Two belt motors on a robot arm each need a mount that lets the belts be slackened, tensioned and then held.

- The motor weighs 22 kg and has a 155 mm square flange, a 130 mm spigot 8 mm long, and four M10 screws on a 165 mm circle at 45°.
- Behind the mount is a fixed plate with two M10 threads. From the motor's middle position they lie at x = ±89, y = 0.
- The motor must move 6 mm each way along y; +y tightens the belts.
- Its pulley, 90 mm across, goes in through the mount.
- The belts pull with 1.1 kN at the motor's peak.
- Tension must be set finely, by hand tools, with the motor in place.

Each robot takes two, so 50 a year.

The motor needs a flat, stiff seat that can shift, so I take a 12.7 mm S355 plate. The outline and two slots are laser-cut. The slots are 11 mm wide and allow 6 mm each way on the fixed M10 screws.

The centre hole is cut small and then milled to 130.12 mm, which centres the spigot and lets the pulley through with room to spare. The motor's four threads are tapped in the same holding; they run through the full 12.7 mm.

For the fine setting, each side has an ear with an M6 thread along y that opens into the slot. A jack screw there pushes against the fixed clamping screw and so draws the motor outward. The corners above the ears are cut away to make room for the jack screws. Zinc plating keeps the sliding faces free of rust.

The model, in build123d:

```python
"""Motor slide."""

import math
from collections import namedtuple
from build123d import *

PITCH = {3: 0.5, 4: 0.7, 5: 0.8, 6: 1, 8: 1.25, 10: 1.5, 12: 1.75, 16: 2, 20: 2.5}
TAP_DRILL = {3: 2.5, 4: 3.3, 5: 4.2, 6: 5, 8: 6.8, 10: 8.5, 12: 10.2, 16: 14, 20: 17.5}
CLEARANCE = {3: 3.4, 4: 4.5, 5: 5.5, 6: 6.6, 8: 9, 10: 11, 12: 13.5, 16: 17.5, 20: 22}
WAYS = {"+X": (1, 0, 0), "-X": (-1, 0, 0), "+Y": (0, 1, 0), "-Y": (0, -1, 0), "+Z": (0, 0, 1), "-Z": (0, 0, -1)}
Holes = namedtuple("Holes", "name mouths d depth thread seat ream", defaults=(0, None, False))
Bore = namedtuple("Bore", "name mouth d depth lead_in", defaults=(1,))


def sin(angle):
    return math.sin(math.radians(angle))


def cos(angle):
    return math.cos(math.radians(angle))


def polar(radius, angle, centre=(0, 0)):
    return centre[0] + radius * cos(angle), centre[1] + radius * sin(angle)


def circle(count, pcd, centre=(0, 0)):
    """A bolt circle that straddles both centre lines."""
    return [polar(pcd / 2, 360 * (k + 0.5) / count, centre) for k in range(count)]


def grid(us, vs):
    return [(u, v) for u in us for v in vs]


def spot(side, level, u=0, v=0):
    """The plane at a level that looks toward a side; u and v are the other two coordinates, in their order."""
    origin = {"X": (level, u, v), "Y": (u, level, v), "Z": (u, v, level)}[side[1]]
    return Plane(origin, (0, 1, 0) if side[1] == "X" else (1, 0, 0), WAYS[side])


def on(side, level, points):
    return [spot(side, level, *p) for p in points]


def tapped_through(name, mouths, size, depth, seat=None):
    return Holes(name, mouths, size, depth + 4 * PITCH[size], depth + 2 * PITCH[size], seat)


SEAT_PLAY = (0.12, 0.2)  # milled pilots, to 200 across and over
Motor = namedtuple("Motor", "kw side flange spigot pcd screw shaft length cap cap_length angled stall rated peak brake kg")
WRIST_MOTOR = Motor(5, 155, 13, 130, 165, 10, 28, 260, 120, 52, True, 20, 16, 50, 36, 22)


def unit_seat(d):
    return d + SEAT_PLAY[d > 200]


SLIDE_THICK, SLIDE_TRAVEL, SLIDE_SCREWS, SLIDE_EAR, PULLEY_PASS = 12.7, 6, grid((-89, 89), (0,)), (17, 30), 122
SLIDE_JACKS = tapped_through("jack screws", [spot("+Y", SLIDE_EAR[1], x, SLIDE_THICK / 2) for x, _ in SLIDE_SCREWS], 6, SLIDE_EAR[1] - SLIDE_TRAVEL - 4)
SLIDE_TAPS = tapped_through("motor", on("+Z", SLIDE_THICK, circle(4, WRIST_MOTOR.pcd)), WRIST_MOTOR.screw, SLIDE_THICK)
SLIDE_SEAT = Bore("motor seat", spot("+Z", SLIDE_THICK), unit_seat(WRIST_MOTOR.spigot), SLIDE_THICK)


def outline(corners):
    """The lines and arcs round a list of corners, each as (start, end, a point between or None)."""
    turns = []
    for k, corner in enumerate(corners):
        here, size = Vector(corner[:2]), corner[2] if len(corner) > 2 else 0
        back, ahead = ((Vector(corners[i % len(corners)][:2]) - here).normalized() for i in (k - 1, k + 1))
        half = back.get_angle(ahead) / 2
        leg = size * cos(half) / sin(half) if size > 0 else -size
        between = here + (back + ahead).normalized() * (size / sin(half) - size) if size > 0 else None
        turns.append((here + back * leg, here + ahead * leg, between))
    sides = [(a[1], b[0], None) for a, b in zip(turns, turns[1:] + turns[:1])]
    return [s for pair in zip(turns, sides) for s in pair if (s[0] - s[1]).length > 1e-6]


def sketch(segments):
    return Face(Wire([Edge.make_three_point_arc(a, between, b) if between else Edge.make_line(a, b) for a, b, between in segments]))


def polygon(corners):
    return sketch(outline(corners))


def wrap(circles, grow=0):
    """The face inside a band laid round circles (u, v, radius), listed anticlockwise."""
    normals = [math.degrees(math.atan2(b[1] - a[1], b[0] - a[0]) - math.acos((a[2] - b[2]) / math.dist(a[:2], b[:2]))) for a, b in zip(circles, circles[1:] + circles[:1])]
    segments = []
    for k, (this, following) in enumerate(zip(circles, circles[1:] + circles[:1])):
        start, end = normals[k - 1], normals[k - 1] + (normals[k] - normals[k - 1]) % 360
        segments += [tuple(polar(this[2] + grow, a, this) for a in (start, end, (start + end) / 2)),
                     (polar(this[2] + grow, end, this), polar(following[2] + grow, end, following), None)]
    return sketch(segments)


def box_corners(us, vs, radius=0):
    return [(us[0], vs[0], radius), (us[1], vs[0], radius), (us[1], vs[1], radius), (us[0], vs[1], radius)]


def oblong(half_u, half_v, radius=0):
    return polygon(box_corners((-half_u, half_u), (-half_v, half_v), radius))


def prism(face, axis, start, end, taper=0, mode=Mode.ADD):
    """Extrudes a sketch along X, Y or Z between two levels, narrowing by the taper."""
    plane = {"X": Plane.YZ.offset(start), "Y": Plane.XZ.offset(-start), "Z": Plane.XY.offset(start)}[axis]
    way, face = Vector(WAYS["+" + axis]) * math.copysign(1, end - start), plane * face
    return extrude(face if face.normal_at().dot(way) > 0 else -face, abs(end - start), way, taper=taper, mode=mode)


def turn(corners, at=Plane.XY, mode=Mode.ADD):
    """Revolves a half section of (radius, height) corners about a plane's normal."""
    return revolve(Plane(at.origin, at.x_dir, -at.y_dir) * polygon(corners), Axis(at.origin, at.z_dir), mode=mode)


def hole_shape(holes):
    core = TAP_DRILL[holes.d] / 2 if holes.thread else holes.d / 2
    mouth = [(0, holes.seat[1]), (holes.seat[0] / 2, holes.seat[1]), (holes.seat[0] / 2, 0)] if holes.seat else [(0, 0)]
    thread = [(holes.d / 2, -holes.thread), (core, -holes.thread)] if holes.thread else []
    floor = [(0, -holes.depth)] if holes.d > 25 else [(core / 2, -holes.depth), (0, -holes.depth - 0.3 * core)] if holes.ream else [(0, -holes.depth - 0.6 * core)]
    return Solid.revolve(Plane.XZ * polygon([*mouth, (holes.d / 2, 0), *thread, (core, -holes.depth), *floor]), 360, Axis.Z)


def drill(*patterns):
    add([mouth.location * tool for holes in patterns for tool in [hole_shape(holes)] for mouth in holes.mouths], mode=Mode.SUBTRACT)


def bore(*bores):
    for seat in bores:
        r, c = seat.d / 2, seat.lead_in
        turn([(0, 0), (r + c, 0), (r, -c), (r, -seat.depth), (0, -seat.depth)], seat.mouth, Mode.SUBTRACT)


def slide_face(hole):
    corners, (left, right) = [(*point, 16) for point in circle(4, WRIST_MOTOR.pcd)], ((*point, SLIDE_EAR[0]) for point in SLIDE_SCREWS)
    with BuildSketch() as face:
        add(wrap([right, *corners[:2], left, *corners[2:]]))
        add(polygon(box_corners((left[0] - SLIDE_EAR[0], right[0] + SLIDE_EAR[0]), (0, SLIDE_EAR[1]))))
        for x, _ in SLIDE_SCREWS:
            add(Pos(x + math.copysign(SLIDE_EAR[0] / 2, x), 2 * SLIDE_EAR[1]) * oblong(SLIDE_EAR[0], SLIDE_EAR[1], 2), mode=Mode.SUBTRACT)
        Circle(hole / 2, mode=Mode.SUBTRACT)
        with Locations(*SLIDE_SCREWS):
            SlotCenterToCenter(2 * SLIDE_TRAVEL, CLEARANCE[10], rotation=90, mode=Mode.SUBTRACT)
    return face.face()


with BuildPart() as slide:
    prism(slide_face(PULLEY_PASS), "Z", 0, SLIDE_THICK)
    bore(SLIDE_SEAT)
    drill(SLIDE_TAPS, SLIDE_JACKS)

result = slide.part
```
